This piece closes a robot vacuum's belly under the left wheel arm and is the pivot's lower half. Datum: floor under the robot's centre; x left, y rearward, z up.

- Chassis opening: (68.3, -67), (150, -67), (150, -34.5), (92.3, -34.5), (92.3, -24.3), (68.3, -24.3). Its outer edges lean 3 degrees.
- Belly skin: z 10 to radius 126, 16 at 141, 20 at 143. Round the side brush, (89.5, -88.5): z 9 to radius 26, 8.3 at 28, 10 at 31.
- Pivot: along x at y -44, z 30. A 28 mm sleeve ends at x 84.3; a 6 mm pin spans x 127.3 to 132.3, from the arm's outer face.
- The arm swings 31 degrees and may shift 0.3 mm endwise each way.
- Chassis screw posts, 2.2 mm, undersides: (86, -62.3, 12), (73.3, -30.5, 12), (130.4, -52.5, 20).

A dropped carton loads it with 75 N, 50 N at the sleeve. Dusty, damp. 100,000 a year.

The cover must finish the belly's skin and carry a pivot, so one ABS moulding does both: a 2 mm floor that follows the belly, with the seats standing on it. It stays 0.3 mm inside the opening, and its outer edges lean with the chassis.

A cradle from x 85 to 87.5 has a seat of 14.15 mm radius, just over the sleeve's 14. It stops at z 23.1, below the axis, so the cover goes on from below after the arm. A small post with a 6.2 mm seat carries the pin.

Thrust ribs 1.2 mm thick hold the arm endwise: two at the sleeve's end with 0.15 mm of play, one at the outer face with about 0.2. Their lead-ins centre the arm as the cover closes.

The 50 N falls between two screws 34 mm apart: 50 × 34 / 4 = 425 N mm, or 21 MPa in a 30 mm strip of the floor alone. The screw heads sit in counterbores; the one at (73.3, -30.5) still stands 0.8 mm below the belly.

The model, in CadQuery:

```python
"""Left wheel cover."""

from math import atan2, cos, degrees, radians, sin, tan
import cadquery as cq

WALL = 2
DRAFT = 0.6
SHUT_OFF = 3  # lean of an edge along which the mould's halves shut on each other
BELLY = 10
DECK = 69
FLAT_R = 126
RIM_R = 143.4
BELLY_BLEND = 20
RIM_Z = 20
PARTING_Z = 22.3
BELLY_EDGE = (141, 16)
SMALL = 2.2
PIVOT_Y = -44
PIVOT_Z = 30
ARM_X = 112.3
CASE_DEPTH = 13
SLEEVE_R, SLEEVE_LENGTH, SADDLE_X, CRADLE_TOP, TRUNNION_D = 14.2, 28, (85, 87.5), 24, 6
ARM_PLAY, THRUST_RIB, THRUST_RIB_Y, THRUST_R, THRUST_LEAD = 0.15, 1.2, 10.5, 12.6, 0.5
WHEEL_COVER = [(68.3, -67), (150, -67), (150, -34.5), (92.3, -34.5), (92.3, -24.3), (68.3, -24.3)]
WHEEL_COVER_SCREWS = [(86, -62.3, BELLY + 1), (73.3, -30.5, BELLY + 1), (130.4, -52.5, 18)]
BRUSH_AT = (89.5, -88.5)
BRUSH_ARM = 26
BOSS_R, BOSS_Z, BOSS_RIM = 31, 9, 8.3


def polar(r, angle, about=(0, 0)):
    return about[0] + r * cos(radians(angle)), about[1] + r * sin(radians(angle))


def bearing_to(a, b):
    return degrees(atan2(b[1] - a[1], b[0] - a[0]))


def bend(before, at, after, r):
    """The three points of a section that round its corner between two others."""
    corner = cq.Vector(*at, 0)
    a, b = ((cq.Vector(*p, 0) - corner).normalized() for p in (before, after))
    half = a.getAngle(b) / 2
    ways = (a * (1 / tan(half)), (a + b).normalized() * (1 / sin(half) - 1), b * (1 / tan(half)))
    return [(corner + way * r).toTuple()[:2] for way in ways]


def block(x0, x1, y0, y1, z0, z1, taper=DRAFT):
    """A rectangle at z0, extruded to z1; it narrows on the way by the taper."""
    plane = cq.Workplane("XY", origin=((x0 + x1) / 2, (y0 + y1) / 2, z0))
    return plane.rect(x1 - x0, y1 - y0).extrude(z1 - z0, taper=taper)


def stud(d, at, z0, z1):
    """A disc at z0, extruded down to z1; it widens on the way by the draft."""
    height = z0 - z1
    return cq.Workplane(
        obj=cq.Solid.makeCone(d / 2, d / 2 + height * tan(radians(DRAFT)), height, cq.Vector(*at, z0), cq.Vector(0, 0, -1))
    )


def across(d, x0, x1):
    """A cylinder along the arm's pivot."""
    return cq.Workplane("YZ", origin=(x0, PIVOT_Y, PIVOT_Z)).circle(d / 2).extrude(x1 - x0)


def turned(points, at=(0, 0)):
    """An (r, z) section revolved about an upright axis."""
    return cq.Workplane("XZ", origin=(*at, 0)).polyline(points).close().revolve(360, (0, 0, 0), (0, 1, 0))


def clearance(d):
    return d + 0.3


def outline(x0, z0, taper):
    """The L of the cover from x0 on, with its play, up to the rim."""
    (_, y0), (x1, _), (_, y1), (x2, _), (_, y2), _ = WHEEL_COVER
    long = block(x0 + 0.3, x1 - 0.3, y0 + 0.3, y1 - 0.3, z0, RIM_Z, taper)
    return long.union(block(x0 + 0.3, x2 - 0.3, y0 + 0.3, y2 - 0.3, z0, RIM_Z, taper))


def blend(t):
    """The round between the flat of the belly and its rear slope, t inside the skin."""
    slope = bearing_to((FLAT_R, BELLY), BELLY_EDGE)
    centre = (FLAT_R - BELLY_BLEND * tan(radians(slope / 2)), BELLY + BELLY_BLEND)
    return [(centre[0], BELLY + t), polar(BELLY_BLEND - t, slope / 2 - 90, centre), polar(BELLY_BLEND - t, slope - 90, centre)]


def tub(t):
    """The belly and rim as a solid, t inside the skin."""
    r, z = BELLY_EDGE
    start, middle, end = blend(t)
    knee = (r - 0.6 * t, z + 0.9 * t)
    rim = (RIM_R - 0.2 - 1.2 * t, RIM_Z + 0.25 * t)
    profile = cq.Workplane("XZ").moveTo(0, BELLY + t).lineTo(*start).threePointArc(middle, end)
    if t == WALL:  # the knee is rounded inside
        start, middle, end = bend(end, knee, rim, WALL)
        profile = profile.lineTo(*start).threePointArc(middle, end)
    else:
        profile = profile.lineTo(*knee)
    belly = (
        profile.lineTo(*rim)
        .lineTo(RIM_R - 1.3 * t, PARTING_Z)
        .lineTo(RIM_R - 0.5 - 0.8 * t, DECK)
        .lineTo(0, DECK)
        .close()
        .revolve(360, (0, 0, 0), (0, 1, 0))
    )
    dish = [(0, BOSS_Z + t), (BRUSH_ARM + 0.5 - 0.3 * t, BOSS_Z + t), (BRUSH_ARM + 1.5 - 0.3 * t, BOSS_RIM + t), (BOSS_R - 2.7 - 0.3 * t, BOSS_RIM + t)]
    boss = turned([*dish, (BOSS_R + 8.8 - 0.3 * t, BELLY + 5.5 + t), (0, BELLY + 5.5 + t)], BRUSH_AT)
    boss = boss.intersect(turned([(0, 6), (132 - 1.3 * t, 6), (142 - 1.3 * t, RIM_Z), (0, RIM_Z)]))
    return belly.union(boss)


inside = tub(0.5)

cover = (
    tub(0)
    .intersect(outline(WHEEL_COVER[0][0], BELLY - 5, DRAFT))
    .intersect(outline(60, 8, SHUT_OFF))  # its edges lean with the chassis' opening
    .cut(tub(WALL))
    .cut(block(103, ARM_X - 1.7, -62.3, -55, BELLY + WALL, RIM_Z, 0))
)
(x0, y0, _), _, (x2, y2, z2) = WHEEL_COVER_SCREWS
cover = cover.union(stud(7, (x0, y0), BELLY + WALL, BOSS_Z + 1))
cover = cover.union(stud(6.6, (x2, y2), RIM_Z, BELLY).intersect(inside))

# cradles of the arm's sleeve and trunnion
cover = cover.union(block(*SADDLE_X, PIVOT_Y - 12.5, PIVOT_Y + 12.5, BELLY + 1, CRADLE_TOP))
cover = cover.union(
    block(ARM_X + 16.2, ARM_X + 19.8, PIVOT_Y - 2.8, PIVOT_Y + 2.8, BELLY, PIVOT_Z - 1.8).intersect(inside)
)

# two thrust ribs at the end of the sleeve and one at the arm's lid, each with a lead-in
inner, outer = ARM_X - SLEEVE_LENGTH - ARM_PLAY, ARM_X + CASE_DEPTH + WALL + ARM_PLAY
half, seat = THRUST_RIB / 2, SLEEVE_R - 0.05
for y in (PIVOT_Y - THRUST_RIB_Y, PIVOT_Y + THRUST_RIB_Y):
    cover = cover.union(block(inner - 2.5, SADDLE_X[0] + 1, y - half, y + half, BELLY + 1, CRADLE_TOP))
rib = (
    block(outer, outer + 2, PIVOT_Y - half, PIVOT_Y + half, BELLY, CRADLE_TOP)
    .faces(">Z")
    .edges("<X")
    .chamfer(THRUST_LEAD)
)
cover = cover.cut(across(2 * SLEEVE_R - 1, outer - 1, outer + ARM_PLAY))  # the outer screw's boss stands back from the lid
cover = cover.union(rib.intersect(inside))

# seats of the sleeve and the trunnion
sleeve = (
    cq.Workplane("XZ", origin=(0, PIVOT_Y, PIVOT_Z))
    .polyline([
        (inner - 3, 0),
        (inner - 3, THRUST_R),
        (inner - THRUST_LEAD, THRUST_R),
        (inner, THRUST_R + THRUST_LEAD),
        (inner, seat),
        (SADDLE_X[1] + 1, seat),
        (SADDLE_X[1] + 1, 0),
    ])
    .close()
    .revolve(360, (0, 0, 0), (1, 0, 0))
)
cover = cover.cut(sleeve).cut(across(TRUNNION_D + 0.2, ARM_X + 15, ARM_X + 21))

for x, y, z in WHEEL_COVER_SCREWS:
    cover = cover.cut(cq.Workplane("XY", origin=(x, y, 5)).circle(clearance(SMALL) / 2).extrude(RIM_Z + 1 - 5))
    cover = cover.cut(stud(4.6, (x, y), z, 5))

result = cover
```
